In the oil-filled gearbox of a robot's forearm, a motor pinion of module 1.5 with 18 teeth, 26 mm wide and shifted by +0.4, drives a parallel shaft 127.5 mm away at a ratio of 8.44. Design the wheel on that shaft: its ground seat measures 30.08 mm, is 26 mm long, has a 13 mm bore inside and a key 8 × 7 × 22, and ends at a 36 mm shoulder. The torque reverses all the time and peaks at 507 N m; teeth can be hobbed and hardened here but not ground, and 200 wheels are needed a year.

The ratio gives 18 × 8.44 = 152 teeth. A shift of −0.4 mirrors the pinion's and keeps the distance at 127.5 mm. The wheel is 24 mm wide, so the pinion overlaps it by 1 mm each side.

It is turned from heat-treated 42CrMo4 and hobbed, and the teeth are induction-hardened. Since hardening distorts the flanks and nobody grinds them, the hob takes 0.06 mm extra off each tooth. The bore is ground last, with the wheel held on its pitch line, so it runs true to the hardened teeth.

A key alone would work loose under reversing torque. The bore is therefore 30.00 mm, which gives 0.08 mm of grip on the seat. With friction of 0.12 that carries roughly 800 N m, against 507 at peak. The broached keyway, 8 mm wide and 3.3 mm deep, is the reserve.

The wheel is a plain disc with both faces flat.

The model, in CadQuery:

```python
"""Lay gear."""

import math
import cadquery as cq

LEAD = 1
MODULE, TEETH, WIDTH, SHIFT = 1.5, 152, 24, -0.4
BACKLASH = 0.06  # what the hob takes off each tooth's thickness
KEY = (8, 7, 4, 3.3)
LAY_SEAT = 30


def gear_face(module, teeth, shift, backlash):
    """Involute teeth, 20 degrees, the first on +X."""
    pitch, alpha = module * teeth / 2, math.radians(20)
    base, tip, root = pitch * math.cos(alpha), pitch + (1 + shift) * module, pitch - (1.25 - shift) * module
    involute = lambda a: math.tan(a) - a
    half = lambda r: ((math.pi / 2 + 2 * shift * math.tan(alpha)) * module - backlash) / (2 * pitch) + involute(alpha) - involute(math.acos(base / r))
    middle = root + (tip - root) * 0.55
    at = lambda r, a: (r * math.cos(a), r * math.sin(a))
    face = cq.Workplane("XY").moveTo(*at(root, -half(root)))
    for k in range(teeth):
        a = math.tau * k / teeth
        if k:
            face = face.lineTo(*at(root, a - half(root)))
        face = (
            face.threePointArc(at(middle, a - half(middle)), at(tip, a - half(tip)))
            .lineTo(*at(tip, a + half(tip)))
            .threePointArc(at(middle, a + half(middle)), at(root, a + half(root)))
        )
    return face.close()


def keyway(bore, width):
    return cq.Workplane("XY").box(bore / 2 + KEY[3], KEY[0], width, centered=(False, True, False))


wheel = (
    gear_face(MODULE, TEETH, SHIFT, BACKLASH)
    .extrude(WIDTH)
    .faces(">Z")
    .workplane(origin=(0, 0, 0))
    .hole(LAY_SEAT)
    .edges("%CIRCLE")
    .edges(cq.selectors.RadiusNthSelector(0))
    .chamfer(LEAD)
    .cut(keyway(LAY_SEAT, WIDTH))
)

result = wheel
```
